The base of an outdoor transformer substation needs short cross beams from its front side channel to the flat back of a spine 904 mm further in, all 100 mm high, under a 3 mm floor. The side channel has 6 mm walls, and its flanges reach 44 mm inward from the inner face of its web; measured from that face, M16 bolts for the transformer's skid come down at 234 and 794 mm, an M10 earth bolt at 159 mm, and an M16 site anchor passes right through at 72 mm, all on one line. One design serves three places, so 900 are needed a year: two beams each carry half of a transformer estimated at 1680 kg, and the third takes 16 kN downward at 184 mm when the house hangs from its lifting pins.

All three places get the same beam with every hole in it, so none can be fitted in the wrong place. It is sawn from 100 x 50 x 6 mm channel in S235, which matches the side channel's height and welds readily.

At the front, both flanges are cut away for 44 mm. The web left there is 87 mm high, so it slips into the 88 mm between the side channel's flanges and reaches its web. The other end is square, because the spine's back is flat.

The holes lie along the middle of the flange, 18 mm for M16 and 11 mm for M10. Only the anchor's hole goes through both flanges.

Lifting is the worst case. At the skid hole 234 mm from the front, 16 kN x 184 x 670 / 904 gives 2.2 kN·m. The section modulus left there is about 25,500 mm³, so the stress is some 86 MPa. Half the transformer, all at mid-span, would give 56 MPa.

The part in build123d (millimetres):

```python
"""Front bearer, with the middle of its length on y = 0 and its underside on z = 0.

The inner face of the side channel's web, from which the brief measures, is at y = -452.
SPINE_Y, TRAFO_Y, TANK_EARTH_Y and ANCHOR_YS count from the middle of the house.
"""

from build123d import *

CLEAR = {4: 4.5, 5: 5.5, 6: 6.6, 8: 9, 10: 11, 12: 13.5, 16: 18}
WIDTH = 1900
BASE_H, BASE_FLANGE, BASE_WALL = 100, 50, 6  # channel
DOOR_X = 230
SPINE_Y = -40
TRAFO_X, TRAFO_Y, SKID_GAUGE, SKID_BOLTS = DOOR_X, -430, 660, 560
ANCHOR_YS = (740, 872)
TANK_EARTH_Y = -785
CUT = Mode.SUBTRACT
CENTRE = [(0, 0)]
WAY = {"X": Vector(1, 0, 0), "Y": Vector(0, 1, 0), "Z": Vector(0, 0, 1)}


def row(count, pitch, middle=0):
    return [middle + (k - (count - 1) / 2) * pitch for k in range(count)]


def grid(us, vs):
    return [(u, v) for u in us for v in vs]


def across(axis, at):
    return {"X": Plane.YZ.offset(at), "Y": Plane.XZ.offset(-at), "Z": Plane.XY.offset(at)}[axis]


def pad(sketch, axis, start, end, mode=Mode.ADD):
    """Extrudes a sketch along an axis."""
    extrude(across(axis, min(start, end)) * sketch, amount=abs(end - start), dir=WAY[axis], mode=mode)


def block(xs, ys, zs, mode=Mode.ADD):
    with Locations(tuple(sum(span) / 2 for span in (xs, ys, zs))):
        Box(*(abs(b - a) for a, b in (xs, ys, zs)), mode=mode)


def wide(size, middle=0):
    return middle - size / 2, middle + size / 2


def circles(d, places=CENTRE):
    with BuildSketch() as sketch:
        with Locations(*places):
            Circle(d / 2)
    return sketch.sketch


def holes(d, axis, start, end, places=CENTRE):
    pad(circles(d, places), axis, start, end, CUT)


def channel(length, coped=()):
    """Along y, its back on x = 0 and its flanges toward -x. A coped end reaches into another channel."""
    with BuildPart() as bar:
        block((-BASE_FLANGE, 0), wide(length), (0, BASE_H))
        block((-BASE_FLANGE, -BASE_WALL), wide(length), (BASE_WALL, BASE_H - BASE_WALL), CUT)
        for end, z in grid(coped, (0, BASE_H)):
            block((-BASE_FLANGE, 0), wide(2 * (BASE_FLANGE - BASE_WALL), end * length / 2), wide(2 * BASE_WALL + 1, z), CUT)
    return bar.part


INSIDE_Y = WIDTH / 2 - BASE_WALL
FRONT_BEARER_Y = (SPINE_Y - INSIDE_Y) / 2
TRAFO_BOLTS = grid(row(2, SKID_GAUGE, TRAFO_X), row(2, SKID_BOLTS, TRAFO_Y))
FRONT_HOLES = [(-BASE_FLANGE / 2, TANK_EARTH_Y - FRONT_BEARER_Y)]


def anchor_holes(x, *ys):
    """The site's M16 anchors go down through floor and channel just inside the doors, and are tightened from above"""
    holes(CLEAR[16], "Z", 0, BASE_H, grid([x], ys))


with BuildPart() as bar:
    add(channel(INSIDE_Y + SPINE_Y, [-1]))
    holes(CLEAR[16], "Z", BASE_H - BASE_WALL, BASE_H, [(-BASE_FLANGE / 2, y - FRONT_BEARER_Y) for _, y in TRAFO_BOLTS[:2]])
    holes(CLEAR[10], "Z", BASE_H - BASE_WALL, BASE_H, FRONT_HOLES)
    anchor_holes(-BASE_FLANGE / 2, -ANCHOR_YS[1] - FRONT_BEARER_Y)

result = bar.part
```
